A dispensing robot's table runs fore and aft above a trough that holds its guides and screw; this part keeps dripped adhesive and fingers out of it. Measured from the base's front edge, its middle and its deck: the trough's kerb is 180 mm wide, and a ridge 190 mm wide and 31.5 mm high closes each end, with M4 threads in its top at x ±60, y 13.5 and 484.5. The base is 500 mm long. The table's underside is 35.5 mm up and sweeps from y 22 to 478. It stands on two risers whose inner faces are at x ±100, joined below by a saddle whose top is 14 mm up. The part must come off with the table in place, and bear a 50 N hand without touching the saddle. 150 are needed a year.

The risers and the saddle leave only a flat tunnel, so the cover is a shallow channel of 1.5 mm steel sheet, laser-cut, bent and powder-coated against rust. It is 196 mm wide, 2 mm inside each riser. Its skirts end 15.5 mm above the deck, 1.5 mm over the saddle, and hang outside the kerb, so drips fall on the deck. They do not keep fingers out: a 12 mm finger passes under them and reaches the saddle and the screw, and they can't go lower, since the saddle runs there. So the cover alone misses that need. Before the robot is run it must stand in an enclosure whose door switch stops it, wired to the robot's door socket in place of the bridging plug. The enclosure is asked of its own designer: room for the robot, 681 mm wide, 575 deep and 688 high, and for its plugs and leads; the robot's stop and start buttons still in reach with the door shut, since the start button also resets the safety relay that the door trips; and a door switch with two break contacts, one for each stop channel. The table takes up to 0.2 s to stop, in which a hand at 1.6 m/s covers 320 mm, so the door lies at least that far from the trough, or stays locked until the table stands.

The top is 33 mm up, 2.5 mm under the table. A 50 N hand at mid-span bends the channel 0.12 mm (I = 4,200 mm⁴ over 471 mm) and the panel between its skirts about 0.5 mm, so it stays clear.

The front is bent down to 0.8 mm above the deck. The rear is left open, since the ridge closes it, and the cover can slide out forwards. All four M4 screws lie beyond the table's sweep, where their 2.2 mm heads do no harm.

The model, in CadQuery:

```python
"""Y cover. Its rear end is open, so that it slides forward from under the table. Heights count from the bench, 135 below the deck."""

import cadquery as cq

CLEARANCE = {2.5: 2.9, 3: 3.4, 4: 4.5, 5: 5.5, 6: 6.6, 8: 9}
SHEET = 1.5
BEND_R = 1.5
DECK_Z = 135
RIDGE_YS = (13.5, 484.5)
COVER_W, COVER_Y, COVER_Z, COVER_SKIRT_Z = 196, (3, 495), 168, 150.5
COVER_SCREWS = [(x, y) for x in (-60, 60) for y in RIDGE_YS]

top, half = COVER_Z, COVER_W / 2
front, rear = COVER_Y
outer_r = BEND_R + SHEET

# Top with its two side skirts
skirts = (
    cq.Workplane("XZ", origin=(0, rear, 0))
    .moveTo(half, COVER_SKIRT_Z)
    .lineTo(half, top - outer_r)
    .tangentArcPoint((half - outer_r, top), relative=False)
    .lineTo(-half + outer_r, top)
    .tangentArcPoint((-half, top - outer_r), relative=False)
    .lineTo(-half, COVER_SKIRT_Z)
    .lineTo(-half + SHEET, COVER_SKIRT_Z)
    .lineTo(-half + SHEET, top - outer_r)
    .tangentArcPoint((-half + outer_r, top - SHEET), relative=False)
    .lineTo(half - outer_r, top - SHEET)
    .tangentArcPoint((half - SHEET, top - outer_r), relative=False)
    .lineTo(half - SHEET, COVER_SKIRT_Z)
    .close()
    .extrude(rear - front - 3.5)
)

# Top with its front flange
flange = (
    cq.Workplane("YZ")
    .moveTo(rear, top)
    .lineTo(front + outer_r, top)
    .tangentArcPoint((front, top - outer_r), relative=False)
    .lineTo(front, DECK_Z + 0.8)
    .lineTo(front + SHEET, DECK_Z + 0.8)
    .lineTo(front + SHEET, top - outer_r)
    .tangentArcPoint((front + outer_r, top - SHEET), relative=False)
    .lineTo(rear, top - SHEET)
    .close()
    .extrude(half - 3.5, both=True)
)

screw_holes = (
    cq.Workplane("XY", origin=(0, 0, top))
    .pushPoints(COVER_SCREWS)
    .circle(CLEARANCE[4] / 2)
    .extrude(-SHEET)
)

result = skirts.union(flange).cut(screw_holes)
```
